Two 16 h6 guide rods run 38 mm to either side of a lead screw, 22 mm above the base of a bench tester; this part holds their front ends and the 22 × 7 mm bearing on the screw's free end, while the screw's thrust is taken at its other end. The base has M6 clearance holes 21 mm and 5 mm dowels, 8 mm proud, 50 mm to either side of the screw, and a switch bracket lies 44 mm above the base, with M3 screws 28 and 48 mm to one side. An overrunning carriage presses 1,500 N through 35 mm rubber rings on the rods, and a stalled pull lifts both rods with 500 N together; from those rings to the housing there are 17.5 mm, of which the bearing takes the stretch from 1 to 8 mm and the screw ends at 11 mm; the base's holes and dowels and the bracket's screws stand at 6 mm (300 a year, indoors).

Rods, screw and switches need one common support with true bores, so this is a milled block of 6061, anodised. It is 114 mm wide and 44 mm high, which backs the rubber rings over their whole face and meets the switch bracket.

At 12 mm thick it covers the screw's end. An overrun loads each M6 bolt with 1,500 × 22 / 5.7 / 2 = 2.9 kN, so the threads go 14 mm deep into the aluminium. They stand between the bearing's bore and the rods' bores.

The 22 mm bearing bore runs straight through. The outer ring can slide in it, so the screw may lengthen without loading the bearing.

One dowel enters a 5 mm hole, the other a slot 6 mm long. The slot squares the block and forgives a small error in the pins' distance. M5 set screws hold the rods from above and sink below the top, so that the switch bracket lies flat.

The part in FreeCAD (millimetres):

```python
"""End block. x = 0 is the middle of its thickness, with the rubber rings against x = -6; y = 0 is the screw's axis and z = 0 the base's top."""

import FreeCAD as App
import Part
from FreeCAD import Vector

PITCH = {2: 0.4, 3: 0.5, 4: 0.7, 5: 0.8, 6: 1, 8: 1.25}  # ISO metric coarse
CORE = {2: 1.6, 3: 2.5, 4: 3.3, 5: 4.2, 6: 5, 8: 6.8}  # tap drills
EDGE, MOUTH = 0.3, 0.5  # broken edges; lead-ins of seats and spigots
BASE_T = 8
AXIS_H = 22
ROD_Y = 38
ROD_D = 16
BLOCK_W = 114
BLOCK_H = 44
END_T = 12
BLOCK_BOLT_Y, BLOCK_DOWEL_Y, BLOCK_DOWEL, ROD_SCREW = 21, 50, (5, 16), (5, 10)
BLOCK_DOWEL_DEEP = BLOCK_DOWEL[1] - BASE_T + 2
DOWEL_FLOAT = 1  # the +y dowel stands in a slot so much longer than wide: it squares the block and leaves the pins' distance free
TAP_DEEP = {3: 8, 4: 13, 5: 12, 6: 14}  # blind threads
BEARING_D = 22
STRIP_SLOTS = 20
UP, DOWN = Vector(0, 0, 1), Vector(0, 0, -1)


# Each hole is a list of solids to cut, from its mouth at a point into the block.


def bore(d, depth, at, into):
    return [Part.makeCylinder(d / 2, depth, at, into)]


def drilled(d, depth, at, into):
    """A blind hole that ends in the drill's point."""
    return bore(d, depth, at, into) + [Part.makeCone(d / 2, 0, 0.3 * d, at + into * depth, into)]


def tapped(m, at, into):
    """A blind thread, drilled three pitches deeper."""
    depth = TAP_DEEP[m]
    return bore(m, depth, at, into) + drilled(CORE[m], depth + 3 * PITCH[m], at, into)


def mouth(d, lead_in, at, into):
    return [Part.makeCone(d / 2 + lead_in, d / 2, lead_in, at, into)]


def seat(d, thick, y, z):
    """A close bore along x with both mouths chamfered: H7."""
    left, right = Vector(-thick / 2, y, z), Vector(thick / 2, y, z)
    along = Vector(1, 0, 0)
    return bore(d, thick, left, along) + mouth(d, MOUTH, left, along) + mouth(d, MOUTH, right, -along)


def pilot_drill(d):
    return round(d - 0.2, 1)


def reamed(d, depth, at, into):
    """A blind dowel hole: the pilot drill goes 1 deeper than the reamer."""
    return bore(d, depth, at, into) + mouth(d, EDGE, at, into) + drilled(pilot_drill(d), depth + 1, at, into)


def dowel_slot(d, depth):
    """The slot of the +y dowel, long in y."""
    r = d / 2
    y0, y1 = BLOCK_DOWEL_Y - DOWEL_FLOAT / 2, BLOCK_DOWEL_Y + DOWEL_FLOAT / 2
    a, b, c, e = Vector(r, y0, 0), Vector(r, y1, 0), Vector(-r, y1, 0), Vector(-r, y0, 0)
    outline = Part.Wire([
        Part.LineSegment(a, b).toShape(),
        Part.Arc(b, Vector(0, y1 + r, 0), c).toShape(),
        Part.LineSegment(c, e).toShape(),
        Part.Arc(e, Vector(0, y0 - r, 0), a).toShape(),
    ])
    return Part.Face(outline).extrude(Vector(0, 0, depth))


def rod_block(thick):
    """The block before its bearing bore: rod seats with set screws, bolts and dowels below, the switch bracket on top."""
    part = Part.makeBox(thick, BLOCK_W, BLOCK_H, Vector(-thick / 2, -BLOCK_W / 2, 0))
    part = part.makeChamfer(EDGE, [e for e in part.Edges if abs(e.CenterOfMass.x) > thick / 2 - 0.01])

    holes = []
    for side in (-1, 1):
        holes += seat(ROD_D, thick, side * ROD_Y, AXIS_H)
        holes += bore(ROD_SCREW[0], BLOCK_H - AXIS_H, Vector(0, side * ROD_Y, BLOCK_H), DOWN)
        holes += tapped(3, Vector(0, ROD_Y + side * STRIP_SLOTS / 2, BLOCK_H), DOWN)
        holes += tapped(6, Vector(0, side * BLOCK_BOLT_Y, 0), UP)
    holes += reamed(BLOCK_DOWEL[0], BLOCK_DOWEL_DEEP, Vector(0, -BLOCK_DOWEL_Y, 0), UP)
    part = part.cut(holes)

    part = part.cut(dowel_slot(BLOCK_DOWEL[0], BLOCK_DOWEL_DEEP))
    slot_mouth = [
        e for e in part.Edges
        if abs(e.CenterOfMass.z) < 0.01 and abs(e.CenterOfMass.y - BLOCK_DOWEL_Y) < BLOCK_DOWEL[0] / 2 + DOWEL_FLOAT / 2
    ]
    part = part.makeChamfer(EDGE, slot_mouth)
    return part.cut(drilled(pilot_drill(BLOCK_DOWEL[0]), BLOCK_DOWEL_DEEP + 1, Vector(0, BLOCK_DOWEL_Y, 0), UP))


part = rod_block(END_T)
part = part.cut(seat(BEARING_D, END_T, 0, AXIS_H))  # 608: the outer ring floats

result = part.removeSplitter()
Part.show(result)
```
